- Hinge pin for the front flap of a brush mower; three such hinges carry the flap.
- Each hinge has two fixed lugs, 6 mm thick and 13 mm apart, and between them an arm 10 mm thick. Their holes are 12.5 mm. In the middle hinge the pin also passes through two shim rings, 12 mm inside, 18 mm outside and 1 mm thick, one on each side of the arm.
- The flap swings through 30° whenever stems push it up.
- Worst load: the mower drives the flap's corner against a tree, and one hinge takes the whole 6.3 kN, square to the pin.
- It goes in from the left, and a dealer must be able to draw it with hand tools.
- Mud, water, no greasing.
- 450 a year.

With 6.3 kN in the middle and a lug at each side, shear is small: 6,300/(2 × 113) = 28 MPa. Bending decides. Half the load acts about 7 mm from the arm's loaded half, so the moment is 3,150 × 7 = 22 N·m. On 12 mm diameter that gives 130 MPa, and C45 takes more than twice as much.

The pin is turned from bar in one piece. Its head is 18 mm across and 4 mm thick, too large for the 12.5 mm holes. At the other end a groove of 8 mm diameter, 1.1 mm wide, takes a standard snap-on clip, which comes off with a screwdriver.

The groove starts 25.8 mm from the head. Lugs and gap add up to 25 mm, so 0.8 mm remains and paint or dirt does not jam it. The end is chamfered by 1 mm, and zinc plating keeps the pin from rusting in. With its plating the pin may measure 12.0 mm at most, so that it passes through the shim rings of the middle hinge.

CAD program (FreeCAD, mm):

```python
"""Flap pin."""

import FreeCAD as App
import Part
from FreeCAD import Vector

PIN_D = 12
HINGE_T = 6
HINGE_GAP = 13


def turned(profile):
    """Revolves a list of (radius, z) about z."""
    points = [Vector(x, 0, z) for x, z in profile]
    face = Part.Face(Part.makePolygon(points + points[:1]))
    return face.revolve(Vector(0, 0, 0), Vector(0, 0, 1), 360)


FLAP_GRIP = HINGE_GAP + 2 * HINGE_T + 0.8
CLIP_GROOVE = (8, 1.1)
grip = FLAP_GRIP

r, groove, end = PIN_D / 2, grip + CLIP_GROOVE[1], grip + 5
result = turned([
    (0, -4), (r + 3, -4), (r + 3, 0), (r, 0), (r, grip),
    (CLIP_GROOVE[0] / 2, grip), (CLIP_GROOVE[0] / 2, groove), (r, groove),
    (r, end - 1), (r - 1, end), (0, end),
])
Part.show(result)
```
